- Holds a toy drone's cell in its bay; a child opens it by hand, without tools.
- Datum: bay's centre, z from the ground; the door slides in from +x.
- Bay underside at z 15.3. Opening: y ±13, from x -20.7 to 15.7, front corners R2.7. Behind that the bay's end is open to its outside up to z 17.15, 29.6 mm wide, ending at x 23.3 with corners R8.0.
- Rails beside the opening: top at z 16.1, side walls at y ±14.0.
- Guides over the rails (x 0 to 5) and two stops over the front edge (y ±9.5) end at z 17.15. Under the guides the rails are cut away.
- Pocket in the front lip's top: x -22.5 to -21.3, 8.4 mm wide, 0.45 mm deep.
- The cell rests on the door, its underside at z 17.0, pressed down with 2 N; 15 N on one side in a hard landing.
- Yearly need: 100,000.

The door must carry the cell, slide freely and lock without a separate spring. PP bends repeatedly without cracking, so one injection moulding does all three.

A 0.9 mm plate fills the opening with 0.2 mm clearance. Tongues 0.8 mm thick reach y ±13.8 and rest on 0.8 mm of rail. They have 0.1 mm of play below and 0.15 mm above. With 15 N on one tongue, 15 x 0.6 / (25 x 0.8² / 6) gives 3.4 MPa. The tongues taper at the front to find the rails.

An 8 mm wide hook at the nose drops its 0.4 mm barb into the pocket. The front stops hold the nose down at y ±9.5, so the nose, with a rib 1 mm wide across it, bends between them as the spring. Pressing up on the grip bar lifts the barb out. A thumb pad and a nail scoop then help to slide the door.

The part in CadQuery (millimetres):

```python
"""Battery door."""

import math
import cadquery as cq

WALL = 0.8
DRAFT = 1
SLOPE = math.tan(math.radians(DRAFT))
LEAD_IN = 0.3
SEAM_Z = 26  # here the bay's outside is BAY_L x BAY_W; it narrows downward by DRAFT
BAY_L, BAY_W, BAY_R, BAY_Z = 47, 30, 8.2, 15.3
LIP_Y, LIP_FRONT, LIP_END, LIP_TOP = 13, -20.7, 15.7, BAY_Z + WALL
LIP_R = 2.7  # keeps the wall whole at the corner
RAMP_H = 0.35
DOOR_PLAY, DOOR_T, DOOR_TOP = 0.2, 0.9, 17
TONGUE_IN, TONGUE_OUT, TONGUE_FRONT, TONGUE_FULL = 10.5, 13.8, -17.5, -14.5  # they widen and thicken from the front
NOSE_L = 1  # a rib across the nose runs under the front stops and is the hook's spring: 8 N on the grip bar free it
HOOK_W, HOOK_X, HOOK_TIP, HOOK_DEPTH = 8, -21.4, -22.3, 0.4  # its barb drops into a pocket in the front lip
BAR_X, BAR, GRIP_RISE = -17.7, (2.8, 8), 0.6
PAD_X, PAD = 12.6, (5.4, 8)
SCOOP_X, SCOOP_L, SCOOP_W, SCOOP_DEPTH = 20.2, 5.9, 18.4, 0.9


def prism(y0, y1, *outline):
    """An outline of (x, z) points, from y0 to y1."""
    return cq.Workplane("XZ", origin=(0, y0, 0)).polyline(outline).close().extrude(y0 - y1)


def bay_mouth(z0, z1, inset=0):
    """The opening between the rails, from z0 to z1."""
    return (
        cq.Workplane("XY", origin=(LIP_FRONT + inset, 0, z0))
        .box(LIP_END - LIP_FRONT + 1, 2 * (LIP_Y - inset), z1 - z0, centered=(False, True, False))
        .edges("|Z and <X")
        .fillet(LIP_R - inset)
    )


def tongue_ramp(side):
    """What is taken off the underside of a tongue's front end."""
    under = BAY_Z + DOOR_T
    return prism(*sorted((side * (LIP_Y - DOOR_PLAY), side * BAY_W)), (TONGUE_FRONT, under), (TONGUE_FULL + 1, under), (TONGUE_FRONT, under + RAMP_H))


shrink = (SEAM_Z - BAY_Z) * SLOPE
nose, shoulder, under = LIP_FRONT + DOOR_PLAY, LIP_END + DOOR_PLAY, BAY_Z + DOOR_T

end = (
    cq.Workplane("XY", origin=(0, 0, BAY_Z))
    .box(BAY_L - 2 * shrink, BAY_W - 2 * shrink, DOOR_TOP - BAY_Z, centered=(True, True, False))
    .edges("|Z")
    .fillet(BAY_R - shrink)
    .intersect(cq.Workplane("XY", origin=(shoulder, 0, BAY_Z)).box(BAY_L, BAY_W, BAY_Z, centered=(False, True, True)))
)
door = bay_mouth(BAY_Z, under, DOOR_PLAY).union(end)

# tongues that run on the rails, and the rib across the nose
tongues = bay_mouth(under, DOOR_TOP, DOOR_PLAY).cut(
    cq.Workplane("XY", origin=(nose + NOSE_L, 0, under)).box(BAY_L, 2 * TONGUE_IN, BAY_Z, centered=(False, True, True))
)
for side in (-1, 1):
    tongue = (
        cq.Workplane("XY", origin=(0, 0, under))
        .polyline([(x, side * y) for x, y in ((TONGUE_FRONT, LIP_Y - DOOR_PLAY), (shoulder, LIP_Y - DOOR_PLAY), (shoulder, TONGUE_OUT), (TONGUE_FULL, TONGUE_OUT))])
        .close()
        .extrude(DOOR_TOP - under)
    )
    tongues = tongues.union(tongue.cut(tongue_ramp(side)))
door = door.union(tongues)
door = door.cut(prism(-BAY_W, BAY_W, (nose, DOOR_TOP - LEAD_IN), (nose + LEAD_IN, DOOR_TOP), (nose, DOOR_TOP)))

# the hook lifts the cell and rides up over the front lip; a press on the grip bar lifts it out again
barb = LIP_TOP - HOOK_DEPTH
door = door.union(prism(
    -HOOK_W / 2, HOOK_W / 2, (nose + NOSE_L, under), (nose + NOSE_L, DOOR_TOP), (HOOK_X, DOOR_TOP), (HOOK_TIP, under + LEAD_IN),
    (HOOK_TIP, under), (HOOK_X - 0.15, barb), (HOOK_X, barb), (HOOK_X, under),
))

# grip bar and thumb pad
pad = (
    cq.Sketch()
    .rect(*PAD)
    .vertices("<X")
    .fillet(PAD[1] / 2 - 0.5)
    .reset()
    .vertices(">X")
    .fillet(0.7)
    .reset()
)
bar = cq.Sketch().rect(*BAR).vertices().fillet(0.7).reset()
for x, grip in ((PAD_X - PAD[0] / 2, pad), (BAR_X, bar)):
    below = cq.Plane(origin=(x, 0, BAY_Z), xDir=(1, 0, 0), normal=(0, 0, -1))
    door = door.union(cq.Workplane(below).placeSketch(grip).extrude(GRIP_RISE, taper=20))

# scoop for the finger nail
rim = (SCOOP_W**2 / 4 + SCOOP_L**2) / (2 * SCOOP_L)
scoop = (
    cq.Workplane("XZ")
    .moveTo(rim, BAY_Z)
    .threePointArc((rim - SCOOP_L / 2, BAY_Z + SCOOP_DEPTH * 0.65), (rim - SCOOP_L, BAY_Z + SCOOP_DEPTH))
    .lineTo(rim - SCOOP_L, BAY_Z - 1)
    .lineTo(rim, BAY_Z - 1)
    .close()
    .revolve(360, (0, 0, 0), (0, 1, 0))
    .cut(cq.Workplane("XY", origin=(SCOOP_L - rim - 0.05, 0, BAY_Z)).box(BAY_L, BAY_L, BAY_Z, centered=(False, True, True)))
    .translate((SCOOP_X - SCOOP_L + rim, 0, 0))
)
door = door.cut(scoop)

result = door
```
